A robot's wrist has an oil-filled gear room, and a fast shaft enters it from behind. This piece carries the shaft's main bearing and keeps the oil in.

Depths are from the wrist's rear face, inward:
- The wrist has an 80 mm bore to a depth of 10, then a 68 mm bore to 39.
- A reducer is bolted on behind; its 80 mm pilot enters 4 mm deep.
- The shaft is 38 mm thick up to a shoulder at 24, and 30 mm beyond. A gear's back stands at 37.
- Bearing: 30 x 55 x 13, from 24 to 37. Lip seal: 38 x 52 x 7, from 6 to 13.
- The gear loads the bearing with up to about 0.9 kN, at 4,600 rpm.
- No oil may pass round the outside either.
- Yearly need: 300.

Bearing and seal must run true to the wrist's 68 mm bore, so spigot and bearing seat are turned in one chucking. I use 7075-T6 bar: it is light, and strong enough for the 6.5 mm wall round the bearing.

The body is 67.96 mm across and 33 mm long. A 79 mm collar, 5.8 mm thick, drops into the bottom of the wrist's 80 mm bore, and the reducer's pilot closes in behind it. That holds the piece without screws, for which there is no room. A 6 mm collar and the pilot would fill the bore's 10 mm exactly, so a small error in length would keep the reducer off the wrist's face. I allow an error of 0.1 mm in the bore's depth and of 0.05 mm each in pilot and collar, 0.2 mm in all, so the collar's front face stands 0.2 mm clear of the bore's step; the gear's thrust holds the piece back against the pilot.

The bearing's seat is 0.02 mm under its ring, for a press fit, and ends at a shoulder 20 mm from the collar's rear face. The seal sits at the other end, in a 52 mm seat. A groove with a 63 mm floor takes an O-ring of 3 mm cord, which closes the path round the outside. Under the groove 7.5 mm of wall remains.

CAD program (build123d, mm):

```python
"""Quill housing. z = 0 is the collar's rear face, 4 mm inside the wrist's rear face, and z points into the wrist."""

from build123d import *

Z = Vector(0, 0, 1)
CUT = Mode.SUBTRACT
SLIP = 0.04  # a spigot is this much under its bore
PRESS = 0.02  # a bearing's seat is this much under its ring
COLLAR_PLAY = 0.2  # the collar is this much thinner than its room, QUILL_COLLAR, so that the reducer meets the wrist's face


def point(frame, *p):
    return (frame * Pos(Vector(*p))).position


def heading(frame, way):
    return point(frame, way) - frame.position


def both(half, middle=0):
    return middle - half, middle + half


PILOT = 4  # height of the spigots of motors and reducers
SPIGOT_CORD = 3
SQUEEZE = 0.5
BEARINGS = {
    "6003": (17, 35, 10), "6803": (17, 26, 5), "6006": (30, 55, 13), "61807": (35, 47, 7), "61908": (40, 62, 12), "61910": (50, 72, 12), "61820": (100, 125, 13),
}  # fmt: skip
WRIST_ROOT = -360
MITRE_BACK = 48
CROSS_X = {"A5": -275, "A6": -250}  # from the wrist centre
QUILL_D, QUILL_COLLAR, QUILL_L = 68, 6, CROSS_X["A5"] - MITRE_BACK - WRIST_ROOT - PILOT  # the gear shafts' housing, behind which the A4 reducer's pilot stands
QUILL_SHOULDER, QUILL_RING = QUILL_L - BEARINGS["6006"][2], 13
QUILL_HOUSING = [
    (27, 0), (39, 0), (39.5, 0.5), (39.5, QUILL_COLLAR - COLLAR_PLAY), *(((QUILL_D - SLIP) / 2, z) for z in (QUILL_COLLAR - COLLAR_PLAY, QUILL_L - 1)), (33, QUILL_L), (28, QUILL_L),
    *(((BEARINGS["6006"][1] - PRESS) / 2, z) for z in (QUILL_L - 0.5, QUILL_SHOULDER)), (24, QUILL_SHOULDER), (24, 9), (26, 9), (26, 2),
]  # fmt: skip


def outline(corners):
    """A sketch through corners (u, v), rounded where a corner has a third number."""
    with BuildSketch() as sketch:
        Polygon(*[c[:2] for c in corners], align=None)
        for u, v, radius in (c for c in corners if len(c) > 2):
            fillet(sketch.vertices().sort_by_distance((u, v, 0))[0], radius)
    return sketch.sketch


def turned(profile, at=Location(), mode=Mode.ADD):
    """Revolves a half section (radius, z) about the z axis of at."""
    revolve(at * (Plane.XZ * outline(profile)), Axis(at.position, heading(at, Z)), mode=mode)


def band(bore, outer, z0, z1, mode=Mode.ADD):
    turned([(bore / 2, z0), (outer / 2, z0), (outer / 2, z1), (bore / 2, z1)], mode=mode)


def ring_groove(d, z):
    """Floor, mouth and ends of the groove for an O-ring round a spigot."""
    return d - 2 * (SPIGOT_CORD - SQUEEZE), d, *both(0.65 * SPIGOT_CORD, z)


with BuildPart() as housing:
    turned(QUILL_HOUSING)
    band(*ring_groove(QUILL_D, QUILL_RING), CUT)

result = housing.part
```
